Three camera lenses look out of a robot's curved column. They need a neat dark surround that closes the opening about them.

Datum: front of the middle lens; x across, y rearward, z up.

- Lenses: 7 mm barrels, 20 mm apart, aimed 25 degrees down, so the barrels rise toward the rear. Nothing may stand in front of the glass. They watch for steps, and must see the floor from 0.5 m ahead of them: 55 degrees below level.
- The camera's body, 80 x 22 mm, begins 15 mm behind the lenses, measured along their aim.
- Opening in the column: a round-ended slot, 74.2 x 16.2 mm at y = 0, widening by 1 degree per side toward the rear. The surround goes in from behind.
- The column's wall is 3 mm thick. Its outer face lies at y = 1.5 in the middle and about y = 6 at the slot's ends. It leans forward toward the top: in line with the middle lens it lies at y = -0.4 at the slot's upper edge and y = 3.4 at its lower edge.
- Visitors may press it with 50 N; it is wiped daily.
- 800 a year.

Because the lenses stand slightly outside the column's skin, the surround must stand proud. Its flat front lies 1.7 mm ahead of the lens centres, which just covers the upper rims of the tilted barrels.

It is a shallow cup moulded in dark polycarbonate, which takes knocks and wiping. The front measures 74 x 16 mm. The sides widen by 1 degree toward the rear, so the cup goes in from behind. It has 0.08 mm of play per side and would wedge only 0.08 / tan 1° = 4.6 mm too far forward, so a jig must hold its flat front while the adhesive hardens: in line with the middle lens, 1.3 mm ahead of the column's face at the slot's upper edge and 5.1 mm ahead of it at the lower edge. A press from outside is held by adhesive. At 14 mm deep it passes right through the curved wall, even at the ends, and stays 0.4 mm clear of the camera's body. Walls are 1.8 mm.

Three 9 mm holes let the 7 mm lenses look out. Round holes alone would not leave them fully open: at 55 degrees below level, each hole's lower lip would hide the lowest 2.1 mm of its lens. So each lip is bevelled at 55 degrees below level, from 5.3 mm below the lens's centre at the front wall's rear face out through the rounded front edge. The bevel follows the lens's outline with 0.1 mm to spare all round, which covers the cup's play of 0.08 mm. It opens toward the front, so the mould needs no slide. It leaves 0.5 mm of plastic at the cup's inner corner below the middle of each lens, where the cup's lower wall stands behind it. The front edge is rounded by 0.8 mm.

The barrels rise toward the rear and would meet the cup's upper wall about 5 mm behind the lenses. A 50 mm wide notch there clears all three.

The model, in CadQuery:

```python
"""Sensor window, in the robot's coordinates: the front of the middle lens lies at (0, -121.3, 717)."""

import math
import cadquery as cq

DRAFT = 0.6
WINDOW_Z, WINDOW_W, WINDOW_H, WINDOW_Y, WINDOW_DEEP, LENS_PITCH, LENS_D = 717, 74, 16, -123, 14, 20, 9
WINDOW_NOTCH_W, WINDOW_NOTCH_Y = 50, -118
WINDOW_FLARE = 2 * WINDOW_DEEP * math.tan(math.radians(1))  # how much wider the window is at its back
CAMERA_TILT, BARREL_D, LENS_Y = 25, 7, WINDOW_Y + 1.7
SIGHT, SIGHT_PLAY = 55, 0.1  # how many degrees below level a lens must see, and what its view has to spare all round
BACK = (0, 1, 0)


def upright(y, z=WINDOW_Z):
    """The workplane across the robot at y: x across, z up; it extrudes forward."""
    return cq.Workplane("XZ", origin=(0, y, z))


def cone(place, way, d, length, draft=DRAFT):
    """A drafted pin, d across at its place and growing along the way."""
    return cq.Solid.makeCone(
        d / 2, d / 2 + length * math.tan(math.radians(draft)), length, cq.Vector(*place), cq.Vector(*way)
    )


def flared_slot(y, w, h):
    """A slot, w by h at y, that widens towards the back."""
    return (
        upright(y)
        .slot2D(w, h)
        .workplane(offset=-WINDOW_DEEP)
        .slot2D(w + WINDOW_FLARE, h + WINDOW_FLARE)
        .loft(ruled=True)
    )


def window_body():
    return flared_slot(WINDOW_Y, WINDOW_W, WINDOW_H)


def window_inside():
    room = flared_slot(WINDOW_Y + 1.8, WINDOW_W - 3.6, WINDOW_H - 3.6)
    for k in (-1, 0, 1):
        pin = cone((k * LENS_PITCH, WINDOW_Y - 1, WINDOW_Z), BACK, LENS_D, 4)
        room = room.union(cq.Workplane(obj=pin))
    low, r = math.radians(SIGHT), BARREL_D / 2 + SIGHT_PLAY
    views = (  # the lenses' steepest view bevels the holes' lower lips
        cq.Workplane(cq.Plane((0, LENS_Y, WINDOW_Z), (1, 0, 0), (0, -math.cos(low), -math.sin(low))))
        .rarray(LENS_PITCH, 1, 3, 1)
        .ellipse(r, r * math.cos(low - math.radians(CAMERA_TILT)))
        .extrude(12)
    )
    notch = (  # the tilted lenses pass here
        upright(WINDOW_NOTCH_Y, WINDOW_Z + WINDOW_H / 2)
        .rect(WINDOW_NOTCH_W, WINDOW_H / 2)
        .workplane(offset=-WINDOW_DEEP)
        .rect(WINDOW_NOTCH_W + WINDOW_FLARE, WINDOW_H / 2 + WINDOW_FLARE)
        .loft(ruled=True)
    )
    return room.union(views).union(notch)


def window_outside():
    return window_body().faces("<Y").edges().fillet(0.8)


result = window_outside().cut(window_inside())
```
